Under three push buttons of a game controller lies one part that springs them back and makes their electrical contacts. Datum: centre of the row on the circuit board's top, y along the row, z up.

- Bare pairs of comb-shaped tracks on the board at y = ±15 (both under one long button) and y = ±38.5 (one round button each), all at x = 0. Each pair is to be bridged with less than 1 kΩ.
- Each button presses with a stem, about 2.8 mm across at its end. This end rests at z = 4.2 and travels 1.6 mm. Contact should come after about 1 mm.
- The round buttons are hollow, 8.7 mm inside at the foot, and come down to z = 0.9.
- A frame clamps the part at z = 0.9 along a slot-shaped line about 26 × 100 mm. Its two 8.6 mm ears at (0, ±55) can locate it.
- Air must get out when a button is pressed.
- 500,000 a year.

Spring, contact and dust cover can be one piece of silicone, compression moulded onto bought carbon pills of 3 × 0.5 mm, which are well under the resistance allowed.

The sheet is 26 × 112 × 1 mm, so the frame squeezes it by 0.1 mm. Round notches of 8.8 mm in its two ends fit round the ears. Four domes rise to 4.5 mm, which puts them under 0.3 mm of preload and stops the buttons rattling. The pill hangs 1.3 mm above the board when free, so 1.0 mm is left once the button is fitted. The last 0.6 mm of travel squeezes the rubber and presses the pill home.

A web about 0.5 mm thick collapses round each pill, and the thick centre takes the stem. The dome's base is 8.4 mm across, to fit inside the round buttons.

One groove, 1 mm wide and 0.3 mm deep, runs under all four domes to the notches at both ends and lets the air out.

CAD program (FreeCAD, mm):

```python
"""Bridge mat."""

import FreeCAD as App
import Part
from FreeCAD import Vector

MAT = 1
DOME = 4.5
PILL = (3, 0.5)
PILL_GAP = 1.3
EAR = 8.6
BEZEL = (26, 100)
ROUND_BUTTONS = [(0, -38.5), (0, 38.5)]
LONG_DOMES = [(0, -15), (0, 15)]
BRIDGE_SCREWS = [(0, -55), (0, 55), (18, 0)]
BRIDGE_DOMES = LONG_DOMES + ROUND_BUTTONS


def turned(corners):
    """A profile (r, z), revolved about Z."""
    points = [Vector(r, 0, z) for r, z in corners]
    face = Part.Face(Part.makePolygon(points + points[:1]))
    return face.revolve(Vector(0, 0, 0), Vector(0, 0, 1), 360)


domes = BRIDGE_DOMES
holes = BRIDGE_SCREWS[:2]
diameter = EAR + 0.2

seat = PILL_GAP + PILL[1]
width, length = BEZEL[0], BEZEL[1] + 12
sheet = Part.makeBox(width, length, MAT, Vector(-width / 2, -length / 2, 0))
sheet = sheet.makeFillet(4, [e for e in sheet.Edges if e.BoundBox.ZLength > MAT / 2])
for x, y in holes:
    sheet = sheet.cut(Part.makeCylinder(diameter / 2, MAT + 2, Vector(x, y, -1)))

dome = turned([(0, MAT), (4.2, MAT), (2.5, 3.2), (2.5, DOME), (0, DOME)])
hollow = turned([(0, 0), (3.55, 0), (3.55, 0.95), (2.1, 2.85), (1.6, seat), (0, seat)])
for x, y in domes:
    sheet = sheet.fuse(dome.translated(Vector(x, y, 0))).cut(hollow.translated(Vector(x, y, 0)))

for x in {x for x, y in domes}:
    groove = Part.makeBox(1, 200, 0.3, Vector(x - 0.5, -100, 0))
    sheet = sheet.cut(groove)

result = sheet.removeSplitter()
Part.show(result)
```
